- Holds the coil of a force-restoring weighing cell in the magnet's gap and hangs it from the lever. Datum: the lever's flat underside; depths count downward.
- Lever: one M3 screw from below, on the coil's axis.
- Winding: 650 turns of 0.1 mm enamelled wire, 27.9 mm inside, 31 outside, from 2 to 8 mm deep, bonded on.
- Inside it stands a fixed pole, 26 mm across, from 3 to 7.5 mm deep, with a 9 mm bore for the screw head.
- Outside is a steel pot with a 32.4 mm bore; its floor is about 13 mm deep.
- Moves 0.18 mm up and down and must touch nothing.
- Force 0.12 N; heat about 6 mW.
- Light and non-magnetic. It should help to calm the lever's swing.
- 20,000 a year.

The winding leaves less than 1 mm between itself and the pole, so the wall has to be very thin. A cup drawn from 0.4 mm aluminium sheet does it: 27.8 mm outside and 27.0 inside, which leaves 0.5 mm all round the pole.

A moulded bobbin would need a thicker wall and would not conduct. The closed aluminium ring does: when the lever swings, the field drives a current round it, and that brakes the motion.

The cup hangs with its open end down. Its flat top takes the M3 screw through a 3.2 mm hole. It is 9.5 mm deep, so the wall runs 1.5 mm past the winding and still ends well above the pot's floor. A radius of 1.2 mm inside the top corner, three times the sheet, lets it draw cleanly.

It weighs about 1.4 g. Anodising to 10 µm adds insulation under the enamelled wire.

The model, in OpenSCAD:

```openscad
// Coil former.

$fn = 180;

FORMER_D = 27.8;
FORMER_H = 9.5;
FORMER_T = 0.4;
eps = 0.01;

// solid cup form, grown by t, with a rounded top edge; below lengthens its open end
module former_form(t, below = 0) {
    r = FORMER_D / 2 - FORMER_T + t;
    h = FORMER_H - FORMER_T + t;
    f = 1.2 + t;
    translate([0, 0, -FORMER_H])
        rotate_extrude()
            polygon(concat(
                [[0, -below], [r, -below]],
                [for (a = [0 : 5 : 90]) [r - f + f * cos(a), h - f + f * sin(a)]],
                [[0, h]]
            ));
}

difference() {
    former_form(FORMER_T);
    former_form(0, below = eps);
    translate([0, 0, -FORMER_H - eps])
        cylinder(r = 1.6, h = FORMER_H + 2 * eps);
}
```
